- Upper housing of a floor robot's right drive wheel. It holds down the swinging arm and carries its stops, spring and switch.
- Datum: robot's centre on the floor; x forward, y left, z up.
- Chassis rim at z 33, with posts for 2.9 mm screws at (−55.5, −110), (8, −142), (72.5, −112).
- Arm pivot at x 51, z 33: journals of 28 mm at y −97 to −101 and 8 mm beyond y −135. It swings 26° down.
- Tyre 69 by 17 at x −7, y −109.5, z 34.5 when up; stretched onto its hub, it grows by 0.7 in radius.
- The arm's top stops at x 8.4, y −130.6, z 55.2, with 136 N in a hard landing.
- Its horn, 30 long, swings at y −132.6; the lower stop acts on it.
- Spring: 16 N forward, from x −25, z 62.3, in the horn's plane.
- Microswitch, holes 9.5 apart, centred at (37.4, −106.1); an arm finger reaches it.
- Deck at z 73.5.
- 100,000 a year.

A constant spring pull and hard landings call for a stiff material that creeps little, so I mould the case in nylon with 30% glass. Walls are 2.4 mm and roofs 1.8 mm.

It parts from the chassis at the pivot's height. Each half then holds half of both bearings, and the arm is simply laid in from above.

The roof has three steps. The highest, at 73.2 mm, clears the stretched tyre by 1.7 mm and slopes down fore and aft. The middle one covers the arm. The lowest, over the motor, leaves room for the switch on two pegs.

The upper stop hangs from the middle roof, 11 mm from a screw, so a landing passes almost straight into the chassis. The spring's post is 3.5 by 4 mm. The pull acts 4.7 mm above the roof; with its rounded corners the post bears 16 × 4.7 / 7 = 11 MPa. The horn runs in a slot 4.2 mm wide, whose rear end is the lower stop.

The model, in CadQuery:

```python
"""Right wheel case."""

import math
import cadquery as cq

RIB = 2
DRAFT = 0.5
CLEAR = 3.2
SWITCH_PITCH = 9.5
SWITCH_HOLE = 2.35
AXLE = (-7, 34.5)
WELL_X, WELL_Y = (-49, -29, 33.6, 66.2), (100, 122, 135.8)
PIVOT, ARM_Y, ARM_DEPTH, DROP = (51, 33), 119.5, 13.1, 26
STAGES = [(0.5, 13, 37), (0.6, 14, 38), (0.6, 14, 38), (0.8, 12, 30)]  # module, pinion, wheel: 52:1
TRAIN_ANGLES = (160, 168)
ARM_RADII = (14.8, 14, 14, 15)
BARREL_D = 28.2
HORN_R = 30
HORN_LEAN = 12
FINGER_L = 6.5
CASE_SCREWS, CASE_WALL, SPRING_POST_X = [(-55.5, 110), (8, 142), (72.5, 112)], 2.4, -25
CASE_TOPS = (73.2, 57.6, 49.8)
DROP_SWITCH = (37.4, 106.1)


def polar(r, angle, about=(0, 0)):
    return about[0] + r * math.cos(math.radians(angle)), about[1] + r * math.sin(math.radians(angle))


def bearing_of(a, b):
    return math.degrees(math.atan2(b[1] - a[1], b[0] - a[0]))


def meeting(a, ra, b, rb, hand):
    """The point that lies ra from a and rb from b."""
    d = math.dist(a, b)
    return polar(ra, bearing_of(a, b) + hand * math.degrees(math.acos((ra * ra + d * d - rb * rb) / (2 * ra * d))), a)


CENTRES = [m * (a + b) / 2 for m, a, b in STAGES]
SHAFTS = [(0, 0), polar(CENTRES[0], TRAIN_ANGLES[0])]  # in the arm, from the motor to the axle
SHAFTS.append(polar(CENTRES[1], TRAIN_ANGLES[1], SHAFTS[1]))
ARM_END = (AXLE[0] - PIVOT[0], AXLE[1] - PIVOT[1])
SHAFTS += [meeting(SHAFTS[2], CENTRES[2], ARM_END, CENTRES[3], -1), ARM_END]
HORN = polar(HORN_R, 90 - HORN_LEAN)
SPRING_Y, SPRING_Z = ARM_Y + ARM_DEPTH, PIVOT[1] + HORN[1]


def block(x0, x1, y0, y1, z0, z1):
    return cq.Workplane("XY").box(x1 - x0, y1 - y0, z1 - z0, centered=False).translate((x0, y0, z0))


def rounded_block(x0, x1, y0, y1, r, z0, z1):
    """A block with round corners; it is true at z0, and narrows by DRAFT degrees."""
    outline = cq.Sketch().rect(x1 - x0, y1 - y0).vertices().fillet(r)
    return (
        cq.Workplane("XY", origin=((x0 + x1) / 2, (y0 + y1) / 2, z0))
        .placeSketch(outline)
        .extrude(z1 - z0, taper=DRAFT)
    )


def link(plane, a, ra, b, rb):
    """Two circles and the tangents between them."""
    way, spread = bearing_of(a, b), math.degrees(math.acos((ra - rb) / math.dist(a, b)))
    return (
        plane.moveTo(*polar(ra, way + spread, a))
        .threePointArc(polar(ra, way + 180, a), polar(ra, way - spread, a))
        .lineTo(*polar(rb, way - spread, b))
        .threePointArc(polar(rb, way, b), polar(rb, way + spread, b))
        .close()
    )


def switch_pegs(z, x, y):
    """Two pegs with tapered tips for a switch, a press fit in its holes; flats on the second take up the scatter of their pitch."""
    peg = (
        cq.Workplane("XY").circle((SWITCH_HOLE + 0.04) / 2).extrude(4)
        .union(cq.Workplane("XY", origin=(0, 0, 4)).circle((SWITCH_HOLE + 0.04) / 2).extrude(1, taper=20))
    )
    flats = (
        cq.Workplane("XY").rect(3, 1.2).extrude(4)
        .union(cq.Workplane("XY", origin=(0, 0, 4)).rect(3, 1.2).extrude(1, taper=20))
    )
    first = peg.translate((x, y - SWITCH_PITCH / 2, z))
    second = peg.intersect(flats).translate((x, y + SWITCH_PITCH / 2, z))
    return first, second


def hood(inset):
    """The outer case of the left wheel, inset from its skin: three steps, over tyre, arm and motor."""
    g, base, inset = CASE_WALL + 0.15 - inset, PIVOT[1] - inset, 0.75 * inset  # the roofs are thinner than the walls
    (x0, x1, _, x3), (y0, y1, y2), (tyre, arm, motor) = WELL_X, WELL_Y, CASE_TOPS
    cut = 0.41 * inset
    slopes = (
        cq.Workplane("XZ", origin=(0, 130, 0))
        .polyline([
            (-60, 20),
            (-60, 40 - inset - cut),
            (-26 + cut, tyre - inset + 2.4),
            (8.5 - cut, tyre - inset + 2.4),
            (40, 42.5 - inset - cut),
            (40, 20),
        ])
        .close()
        .extrude(40)
    )
    return (
        rounded_block(x0 - g, 30 + g, y0 - g, y1 + g, 1.5 + g, base, tyre - inset)
        .intersect(slopes)
        .union(rounded_block(x1 - g, x3 + g, ARM_Y - 0.8 - g, y2 + g, 3 + g, base, arm - inset))
        .union(rounded_block(20, x3 + g, y0 - g, y1 + 3, 1.5 + g, base, motor - inset))
    )


def make_left_wheel_case():
    split, (_, arm, motor) = PIVOT[1], CASE_TOPS
    case = hood(0)
    ears = [
        (CASE_SCREWS[0], (WELL_X[0] + 2, CASE_SCREWS[0][1])),
        (CASE_SCREWS[1], (CASE_SCREWS[1][0], WELL_Y[2] - 2)),
        (CASE_SCREWS[2], (WELL_X[3] - 2, CASE_SCREWS[2][1])),
    ]
    for screw, root in ears:
        case = case.union(link(cq.Workplane("XY", origin=(0, 0, split)), screw, 3.8, root, 4.5).extrude(RIB))
    case = case.cut(hood(CASE_WALL))

    # upper stop
    stop_x, stop_y = PIVOT[0] + SHAFTS[3][0], ARM_Y + ARM_DEPTH - 2
    case = case.union(
        block(stop_x - 2.5, stop_x + 2.5, stop_y - 4, stop_y + 4, split + SHAFTS[3][1] + ARM_RADII[2], arm - 1)
    )
    case = case.union(
        rounded_block(SPRING_POST_X - 3.5, SPRING_POST_X, SPRING_Y - 2, SPRING_Y + 2, 1, arm - 0.5, SPRING_Z + 4)
    )
    for peg in switch_pegs(motor, *DROP_SWITCH):
        case = case.union(peg)

    case = case.cut(
        cq.Workplane("XY", origin=(0, 0, split - 1)).pushPoints(CASE_SCREWS).circle(CLEAR / 2).extrude(4)
    )
    case = case.cut(cq.Workplane("XZ", origin=(0, 101, 0)).center(*PIVOT).circle(BARREL_D / 2).extrude(5))
    case = case.cut(cq.Workplane("XZ", origin=(0, 140, 0)).center(*PIVOT).circle(8.3 / 2).extrude(5))
    case = case.cut(block(44.4, 58, ARM_Y - FINGER_L - 0.8, ARM_Y + 0.6, split + 12, arm + 1))

    # the slot's rear end is the lower stop
    horn_end = polar(HORN_R, 90 - (HORN_LEAN - DROP), PIVOT)
    slot = link(cq.Workplane("XZ", origin=(0, SPRING_Y + 2.1, 0)), PIVOT, 6, horn_end, 3.5).extrude(4.2)
    return case.cut(slot.union(block(48, 62.5, SPRING_Y - 2.1, SPRING_Y + 2.1, split, 70)))


result = make_left_wheel_case().mirror("XZ")
```
